At the end of a drone's arm, a two-part shell joins a motor to a 50.8 mm carbon tube; this is the half on one side of the tube's upright middle plane. Distances are from the motor's axis and the tube's axis. The tube ends 18 mm outboard. The motor's foot, 72 mm along the arm and 44 across, tapering 1° downward, stands from 36 to 68 mm up, with M6 threads in its sides at ±24 mm, 52 up; the motor's plate overhangs from 68 up. A speed controller 140 × 62 mm sits 30 mm up, centred 145 inboard, with M4 side threads 187 and 117 inboard, 36 up. A bumper closes the outboard end at 40 mm. A spray stalk's bracket takes M5 screws at 25 inboard and 5 outboard, 13 down; its hose leaves downward 62 inboard. Lift is 540 N and motor torque 24 N m. Make 20,000 a year.

Splitting the shell on the tube's middle plane lets each half draw from its mould sideways, and lets the screws that close it also grip the tube. Each half stops 0.3 mm short of the plane, so the screws pull on the tube and not on a closed joint.

PA6-GF30 suits the load. Four screws share the lift, 135 N each, and the bosses leave about 9.3 mm of nylon around each one: 135/(6 × 9.3) = 2.4 MPa. The motor's torque becomes 500 N between screws 48 mm apart, spread by the foot's flat sides.

Walls are about 3 mm, with ribs between cheek and tube seat. The cheek ends 66 mm up, 2 mm under the motor's plate. A tray with screw tabs carries the controller. The shell and its ribs hold the tube along 254 mm, and an M6 bolt through shell and tube at 118 mm inboard stops it sliding or turning.

The stalk's screws get threaded inserts. The bumper's pilot holes lie across the mould's draw and are drilled.

The part in CadQuery (millimetres):

```python
"""Right mount."""

import math
import cadquery as cq

DRAFT = 1
TUBE_D = 50.8
MOUNT_START, MOUNT_END, MOUNT_HALF, MOUNT_WALL, MOUNT_TOP = -236, 40, 31, 3, 66
CARBON_END = 18
MOUNT_BOLT_X = -118
HOSE_X = -62
FOOT, FOOT_Z, MOTOR_BOLT_X, MOTOR_BOLT_Z = (72, 44), 36, 24, 52
ESC_X = -145
ESC = (140, 62)
ESC_Z = 30
ESC_SCREW_X, ESC_SCREW_Z = (-42, 28), 36
MOUNT_SCREWS, MOUNT_GAP = [(-226, -32.3), (33.5, -44)], 0.3  # each half stops that short of the middle
BUMPER_SCREWS = [(y, z) for y in (-19, 19) for z in (-22, 28)]
MOTOR_LOW = 68
STALK_X = -10
STALK_Z = -68
BRACKET_SCREWS = [(-15, 55), (15, 55)]


def tan(degrees):
    return math.tan(math.radians(degrees))


def outline(corners, z=0, inset=0):
    """A closed wire through corners (x, y) or (x, y, radius), moved inward by inset."""
    if sum(a[0] * b[1] - a[1] * b[0] for a, b in zip(corners, [*corners[1:], corners[0]])) < 0:
        corners = corners[::-1]
    points, runs = [cq.Vector(c[0], c[1], z) for c in corners], []
    for k, corner in enumerate(corners):
        into = (points[k] - points[k - 1]).normalized()
        out = (points[(k + 1) % len(points)] - points[k]).normalized()
        at = points[k] + cq.Vector(0, 0, 1).cross(into + out) * (inset / (1 + into.dot(out)))
        if len(corner) == 2 or not corner[2]:
            runs.append([at])
            continue
        r = max(corner[2] - math.copysign(1, into.cross(out).z) * inset, 0.4)
        half = math.acos(into.dot(out)) / 2
        runs.append([
            at - into * (r * math.tan(half)),
            at + (out - into).normalized() * (r * (1 / math.cos(half) - 1)),
            at + out * (r * math.tan(half)),
        ])
    edges = []
    for run, following in zip(runs, [*runs[1:], runs[0]]):
        if len(run) == 3:
            edges.append(cq.Edge.makeThreePointArc(*run))
        if (run[-1] - following[0]).Length > 1e-6:
            edges.append(cq.Edge.makeLine(run[-1], following[0]))
    return cq.Wire.assembleEdges(edges)


def oblong(w, h, r=0, at=(0, 0)):
    return [(at[0] + i * w / 2, at[1] + j * h / 2, r) for i, j in ((-1, -1), (1, -1), (1, 1), (-1, 1))]


def tiers(corners, levels, on="XZ"):
    """An outline lofted straight through levels (z, inset): drafted walls and chamfers."""
    solid = cq.Solid.makeLoft([outline(corners, *level) for level in levels], True)
    return solid.moved(cq.Plane.named(on).location)


def prism(corners, z0, z1, draft, inset=0, on="XZ"):
    """An outline extruded from z0 to z1, narrowing by the draft."""
    return tiers(corners, [(z0, inset), (z1, inset + abs(z1 - z0) * tan(draft))], on)


def peg(at, d, z0, z1, draft=0):
    """A round boss or hole at (x, z), of diameter d at depth z0, narrowing to z1 by the draft."""
    end = d / 2 - abs(z1 - z0) * tan(draft)
    return (
        cq.Workplane("XY", origin=(at[0], 0, at[1]))
        .polyline([(0, -z0), (d / 2, -z0), (end, -z1), (0, -z1)])
        .close()
        .revolve(360, (0, 0, 0), (0, 1, 0))
    )


def rod(d, x0, x1):
    """A cylinder along the tube."""
    return cq.Workplane("YZ", origin=(x0, 0, 0)).circle(d / 2).extrude(x1 - x0)


MOUNT_CHEEK = [(-70, -20, 2), (16, -20, 4), (22, -55, 5), (MOUNT_END, -55, 3), (MOUNT_END, MOUNT_TOP, 3), (-45, MOUNT_TOP, 4), (-54, 38, 10), (-70, 34, 2)]
MOUNT_TRAY = oblong(ESC[0] + 4, 22, 3, (ESC_X, ESC_Z - 11))

wall = MOUNT_HALF - MOUNT_WALL

# Sketches are in x and z, depths run from the middle towards -y
half = (
    rod(TUBE_D + 2 * MOUNT_WALL + 0.6, MOUNT_START, 21.5)
    .intersect(cq.Workplane(obj=prism(oblong(600, 100, 0, (MOUNT_START + 300, 0)), 0, 40, DRAFT)))
    .union(tiers(MOUNT_CHEEK, [(0, 0), (MOUNT_HALF - 2, 0.5), (MOUNT_HALF, 2.5)]))
    .union(prism(MOUNT_TRAY, 0, MOUNT_HALF + 1, DRAFT))
    .union(prism(oblong(8.6, 17, 4, (MOUNT_SCREWS[0][0], MOUNT_SCREWS[0][1] + 4.2)), 0, 10, DRAFT))
)

# The hollows
half = half.cut(prism(MOUNT_CHEEK, -1, wall, DRAFT, MOUNT_WALL))
half = half.cut(prism(oblong(ESC[0] - 2, 36, 1, (ESC_X, 29)), -1, MOUNT_HALF - 2.5, DRAFT))

ribs = [prism(oblong(2.4, 21, 0, (x, 19)), wall + 1, 0, 0.7, -0.2) for x in (-200, -100)]
ribs += [prism(oblong(2.4, 50, 0, (x, 7)), wall + 0.5, 0, 0.7, -0.2) for x in (-37, -4)]
ribs += [prism(oblong(11, 6.1, 2, (MOUNT_END - 7.5, z)), wall + 0.5, 15, 0.6) for y, z in BUMPER_SCREWS if y < 0]
ribs += [peg((x, MOTOR_BOLT_Z), 13, wall + 0.5, 19, DRAFT) for x in (-MOTOR_BOLT_X, MOTOR_BOLT_X)]
ribs += [
    prism([(x - 4.2, z - 4.1, 4), (MOUNT_END - 1.5, z - 4.1), (MOUNT_END - 1.5, z + 4.1), (x - 4.2, z + 4.1, 4)], wall + 0.5, 0, 0.7)
    for x, z in MOUNT_SCREWS[1:]
]
ribs += [peg((STALK_X + x, STALK_Z + z), 11.5, wall + 0.5, 17, DRAFT) for x, z in BRACKET_SCREWS]
for rib in ribs:
    half = half.union(rib)

# The room behind the tabs that the speed controller is screwed to
for x in ESC_SCREW_X:
    half = half.cut(
        cq.Workplane("XY", origin=(ESC_X + x - 8, -MOUNT_HALF, ESC_Z - 1)).box(16, MOUNT_HALF, 17, centered=False)
    )
for x in ESC_SCREW_X:
    half = half.union(prism(oblong(14, 20, 4, (ESC_X + x, ESC_SCREW_Z - 4)), MOUNT_HALF, MOUNT_HALF + 3, DRAFT))
for x in (-170, -158, -146, -134):
    half = half.union(prism(oblong(2.5, 16, 1, (x, 19)), MOUNT_HALF, MOUNT_HALF + 4, 3))
half = half.union(peg((MOUNT_BOLT_X, 0), 13, TUBE_D / 2 + 0.5, MOUNT_HALF - 0.5, DRAFT))

# Windows
for x0, x1 in ((-206, -132), (-104, -76)):
    half = half.cut(prism([(x0, -14, 2), (x1, -14, 2), (x1 - 5, 2, 2), (x0 + 5, 2, 2)], 15, 40, -DRAFT))
half = half.cut(prism([(-36, 30, 3), (-22, 2, 3), (16, 2, 3), (16, 30, 3)], MOUNT_HALF + 1, MOUNT_HALF - 1, 30))

# The seats of the tube and of the motor's foot, and the way out for the hose
half = (
    half.cut(rod(TUBE_D, MOUNT_START - 1, CARBON_END + 0.5))
    .cut(prism(oblong(*FOOT, 6), MOTOR_LOW, FOOT_Z, DRAFT, on="XY"))
    .cut(prism(oblong(34, 30, 4, (HOSE_X, -30)), -1, 11, 3))
)

holes = [peg((x, MOTOR_BOLT_Z), 6.6, 10, 40) for x in (-MOTOR_BOLT_X, MOTOR_BOLT_X)]
holes += [peg((MOUNT_BOLT_X, 0), 6.6, 10, 40)]
holes += [peg((ESC_X + x, ESC_SCREW_Z), 4.5, 29, 40) for x in ESC_SCREW_X]
holes += [peg((x, z), 5, -1, 40, 0.55) for x, z in MOUNT_SCREWS]
holes += [peg((STALK_X + x, STALK_Z + z), 6, MOUNT_HALF + 1, 15) for x, z in BRACKET_SCREWS]  # for threaded inserts
for hole in holes:
    half = half.cut(hole)

# the gap that the screws draw on
half = half.cut(
    cq.Workplane("XY", origin=(MOUNT_START - 1, -MOUNT_GAP, -70))
    .box(MOUNT_END - MOUNT_START + 2, MOUNT_GAP + 1, 140, centered=False)
)

# Drilled holes for the bumper
r, depth = 2.3 / 2, 15
for y, z in BUMPER_SCREWS:
    if y < 0:
        half = half.cut(
            cq.Workplane("XY", origin=(MOUNT_END, y, z))
            .polyline([(0.3, 0), (0.3, r), (-depth, r), (-depth - 0.6 * r, 0)])
            .close()
            .revolve(360, (0, 0, 0), (1, 0, 0))
        )

result = half
```
